This part holds the rear ends of three planet pins in a robot's leg drive, so that they don't hang from one side only, and turns with the output at up to 340 N m; 160 are needed a year. Rearward from a flat ring of 80 mm diameter at z = 0, the planets and their washers fill 17.2 mm; the gears are 36.25 mm over their teeth and sit on 16 mm pins on a 56.25 mm circle, and three M6 threads start 4 mm in front of the ring's face on a 56 mm circle, midway between the pins. A sun gear 25 mm over its teeth runs through the middle, the ring gear's teeth leave 87.9 mm outside, and the next carrier turns 22 mm behind z = 0, all in grease.

The rear cheek and its supports are one piece, so nothing between them can shift. A blank of 80 mm with a 28 mm bore is turned from 7075, and three bays of 38 mm are milled into it, open to the outside, so that the planets clear the walls by 0.9 mm and reach the ring gear.

What stays between the bays are three wedge-shaped posts, 17.2 mm high, on a cheek of 4 mm. Each pin brings half of its 4.0 kN to the cheek. The seat's lead-in and the chamfer on the pin's end take 0.4 mm each of the 4 mm, which leaves 2,000 / (16 × 3.2) = 39 MPa on the seat, which aluminium bears. The seats are reamed to 16 mm.

An M6 screw runs through each post with nearly 6 mm of wall between it and the bays. Its head lies in a counterbore 6.2 mm deep, below the rear face, because the next carrier passes only 0.8 mm away.

CAD program (FreeCAD, mm):

```python
"""Output carrier. The output stage's rear cheek, on three posts between the planets.
Drawn in the drive's own frame: the flat ring's face, z = 0 in the brief, is at z = -16.2 here, and rearward is -z."""

import math
import FreeCAD as App
import Part
from FreeCAD import Vector

CLEAR = {6: 6.6}
SINK = {6: 11}
SHIM = 0.2
LEAD = 0.4  # lead-in chamfer

hub = (3, 6, 56, 60)  # bolt circle: count, thread, diameter, angle of the first screw
bearing = (70, 86, 8)
z_bearing = -4  # front face of the output bearing
clamp = (4, 0)  # ring behind its inner race: thickness, and how far its middle is set into the bore
boss = (16, 80, 15)  # of the reducer's output: bore, outside, thickness under the screws
z_inner = z_bearing - bearing[2]
z_shim = z_inner - SHIM
z_hub = z_shim + clamp[1]
z_gear = z_hub - clamp[0]

MODULE = 1.25
SUN = 18
PLANET = 27
OUTPUT_NEEDLE = (16, 22, 16)
CARRIER = 4
WASHER = 0.5
END_PLAY = 0.1
ORBIT = MODULE * (SUN + PLANET) / 2
SUN_WAY = 28
PLANET_WAY = 38
Z_CAGE = z_gear - OUTPUT_NEEDLE[2] - 2 * (WASHER + END_PLAY) - CARRIER  # rear face of the output carrier


def circle_of(count, d, start=0):
    angles = [math.radians(start + 360 * k / count) for k in range(count)]
    return [(d / 2 * math.cos(a), d / 2 * math.sin(a)) for a in angles]


def planet_points():
    return circle_of(3, 2 * ORBIT)


def output_carrier_profile():
    inner, outer = SUN_WAY / 2, boss[1] / 2
    points = [(inner, z_gear), (outer, z_gear), (outer, Z_CAGE + LEAD), (outer - LEAD, Z_CAGE),
              (inner + LEAD, Z_CAGE), (inner, Z_CAGE + LEAD)]
    points = [Vector(r, 0, z) for r, z in points]
    return Part.Face(Part.makePolygon(points + points[:1]))


def planet_pocket(depth):
    """Room for the planet on the x axis, open to the outside."""
    r, z = PLANET_WAY / 2, z_gear - depth
    a, b = Vector(ORBIT, r, z), Vector(ORBIT, -r, z)
    arc = Part.Arc(a, Vector(ORBIT - r, 0, z), b).toShape()
    sides = Part.makePolygon([b, Vector(2 * ORBIT, -r, z), Vector(2 * ORBIT, r, z), a])
    return Part.Face(Part.Wire([arc] + sides.Edges)).extrude(Vector(0, 0, depth))


height = z_gear - Z_CAGE
carrier = output_carrier_profile().revolve(Vector(0, 0, 0), Vector(0, 0, 1), 360)

pocket = planet_pocket(height - CARRIER)
for k in range(3):
    carrier = carrier.cut(pocket.rotated(Vector(0, 0, 0), Vector(0, 0, 1), 120 * k))

for x, y in planet_points():
    r = OUTPUT_NEEDLE[0] / 2
    carrier = carrier.cut(Part.makeCylinder(r, CARRIER, Vector(x, y, Z_CAGE)))
    carrier = carrier.cut(Part.makeCone(r, r + LEAD, LEAD, Vector(x, y, Z_CAGE + CARRIER - LEAD)))

count, m, d, start = hub
for x, y in circle_of(count, d, start):
    carrier = carrier.cut(Part.makeCylinder(SINK[m] / 2, height - boss[2], Vector(x, y, Z_CAGE)))
    carrier = carrier.cut(Part.makeCylinder(CLEAR[m] / 2, height, Vector(x, y, Z_CAGE)))

result = carrier.removeSplitter()
Part.show(result)
```
